- Lets a thumb turn the shaft that lifts a cable cutter's holding pawl.
- Datum: shaft axis at the cover's outer face; x right, y toward the blades.
- Shaft: 6.97 mm diameter, standing 12 mm out of the cover, with one flat 0.8 mm deep. The flat faces 85° anticlockwise from x when the pawl is engaged.
- A retaining ring on the shaft leaves 9.35 mm above the cover.
- Release motion: 8° clockwise, by pressing down.
- Shaft torque: up to 0.16 Nm. The thumb should need no more than 10 N.
- Obstacle: a domed nut, 8 mm across flats and 10 mm high, at (5, -12).
- Used outdoors, with gloves; 10,000 a year.

At 10 N the thumb must push at least 16 mm from the axis. I make the arm 30 mm long, so that about 5.5 N near its end is enough and a glove can find it.

The boss is 14 mm in diameter. Its edge stays 1.4 mm from the domed nut, even at the nut's corners. It is 9 mm high, which leaves 0.35 mm of end play under the ring. The arm points right and 9° upward, and moves down to about 1° on release, clear of the nut. Its underside is 1.5 mm above the boss's base, so it does not rub on the cover.

The bore has a flat to match the shaft, turned 76° from the arm, so the lever fits at only one angle.

A boss with a slim arm and rounded edges suits investment casting. It is 42CrMo4, hardened so that the flat does not wear loose, and painted. The bore has only 0.03 mm of play on the shaft, and casting holds no better than about 0.1 mm, so the bore and its flat are broached to size after casting and kept free of paint.

The part in OpenSCAD (millimetres):

```openscad
/*
Thumb lever, drawn with its arm along x and the boss's base at z = 0.

On the cutter it is turned 9 degrees anticlockwise about the shaft.
*/

$fn = 96;

function polar(radius, angle) = radius * [cos(angle), sin(angle)];

function heading(way) = atan2(way.y, way.x);

RELEASE = [50.5, -82];
RIM_R = 74.8;
HOLD_TIP = 45.3;
SHAFT_D = 7;
SHAFT_FLAT = 0.8;
LEVER_D = 14;
LEVER_H = 9;
LEVER_L = 30;
LEVER_W = 4.5;
LEVER_T = 6.5;
LEVER_TILT = 9;
LEVER_KEY = heading(polar(RIM_R, HOLD_TIP - 90) - RELEASE) - LEVER_TILT;

BOSS_FILLET = 0.8;
SHOULDER_R = 3;
TIP_R = 1;
ARM_FILLET = 0.6;

arc_steps = 16;
eps = 0.01;

// A round with one flat, toward +x.
module keyed(d, height) {
    flat = d / 2 - SHAFT_FLAT;
    linear_extrude(height)
        intersection() {
            circle(d = d);
            translate([flat - 2 * d, -d])
                square(2 * d);
        }
}

// Arc that rounds corner p of an anticlockwise outline.
function rounded(before, p, after, r) =
    let (
        start = heading(p - before),
        turn = heading(after - p) - start,
        centre = p + polar(r / cos(turn / 2), start + turn / 2 + 90)
    )
    [for (i = [0 : arc_steps]) centre + polar(r, start - 90 + turn * i / arc_steps)];

edge = LEVER_W / 2;

module arm_outline() {
    p = [[0, -edge], [LEVER_L - 3, -edge], [LEVER_L, 0.5], [LEVER_L - 3, edge], [0, edge]];
    polygon(concat(
        [p[0]],
        rounded(p[0], p[1], p[2], SHOULDER_R),
        rounded(p[1], p[2], p[3], TIP_R),
        rounded(p[2], p[3], p[4], SHOULDER_R),
        [p[4]]
    ));
}

// The outline shrinks toward the top and bottom faces to round their edges.
module arm() {
    translate([0, 0, LEVER_H - 1 - LEVER_T / 2])
        hull()
            for (i = [0 : arc_steps]) {
                a = 90 * i / arc_steps;
                linear_extrude(LEVER_T - 2 * ARM_FILLET * (1 - sin(a)), center = true)
                    offset(delta = -ARM_FILLET * (1 - cos(a)))
                        arm_outline();
            }
}

module boss() {
    rotate_extrude()
        polygon(concat(
            [[0, 0], [LEVER_D / 2, 0]],
            [for (i = [0 : arc_steps])
                [LEVER_D / 2 - BOSS_FILLET, LEVER_H - BOSS_FILLET]
                    + polar(BOSS_FILLET, 90 * i / arc_steps)],
            [[0, LEVER_H]]
        ));
}

module lever() {
    difference() {
        union() {
            boss();
            arm();
        }
        translate([0, 0, -eps])
            rotate(LEVER_KEY)
                keyed(SHAFT_D, LEVER_H + 2 * eps);
    }
}

lever();
```
